To align a telescope's main mirror, the observer turns three screws by hand, often with cold fingers. Each carries one rocking support plate with 20 N on it. Heights are from the plate's underside at mid setting. The plate is 5 mm thick with a 4.5 mm hole, and has to tip freely by a degree or two without coming off when the tube is level or the mirror is out. The mirror's back is 10 mm up and must not be touched. The screw runs in an aluminium bar, threaded M10 x 1, whose top is 10 mm down and whose underside is 25 mm down; a 5 mm lock nut goes below that. Travel is 3.5 mm each way. The mirror box ends 75 mm down. Thirty a year, exposed to dew.

Brass runs smoothly in an aluminium thread and doesn't rust, so I turn the screw and its knob from one piece of C360 bar. Where dew wets both metals, though, the brass makes the aluminium corrode, so the screw must go into the bar with waterproof grease on its thread.

The plate sits on a narrow ring, 4 mm inside and 7 mm outside, where the 10 mm thread tapers down. Such a small seat lets the plate rock; the full 10 mm shoulder would resist it more. A 4 mm tip passes through the plate's hole with 0.5 mm of play. Above the plate a groove takes a 3.2 mm retaining clip, with 0.5 mm left for tipping. The tip ends 7.5 mm up, 2.5 mm short of the glass, and since plate and screw move together that gap stays.

The threaded part is 36 mm long. Below the bar that leaves 11 mm: 5 for the lock nut, 3.5 for travel and 2.5 spare.

The knob is 26 mm across and 9 mm thick, large enough for cold fingers, and one turn moves the plate by 1 mm.

CAD program (CadQuery, mm):

```python
"""Adjuster."""

import cadquery as cq

TRIANGLE_T = 5
ADJUSTER_D, ADJUSTER_L, ADJUSTER_TIP, ADJUSTER_KNOB = 10, 36, 4, (26, 9)

CLIP_GROOVE = (TRIANGLE_T + 0.5, 0.65, 3.2)  # z, width, diameter: DIN 6799
ADJUSTER_TOP = TRIANGLE_T + 2.5


def make_adjuster():
    """M10 x 1; the support plate, TRIANGLE_T thick, rocks on its narrow shoulder at z = 0."""
    (knob, high), (z, wide, groove) = ADJUSTER_KNOB, CLIP_GROOVE
    tip, r = ADJUSTER_TIP / 2, ADJUSTER_D / 2
    return (
        cq.Workplane("XZ")
        .polyline([
            (0, ADJUSTER_TOP),
            (tip, ADJUSTER_TOP),
            (tip, z + wide),
            (groove / 2, z + wide),
            (groove / 2, z),
            (tip, z),
            (tip, 0),
            (r - 1.5, 0),
            (r, -1.5),
            (r, -ADJUSTER_L),
            (knob / 2 - 0.5, -ADJUSTER_L),
            (knob / 2, -ADJUSTER_L - 0.5),
            (knob / 2, -ADJUSTER_L - high),
            (0, -ADJUSTER_L - high),
        ])
        .close()
        .revolve(360, (0, 0, 0), (0, 1, 0))
    )


result = make_adjuster()
```
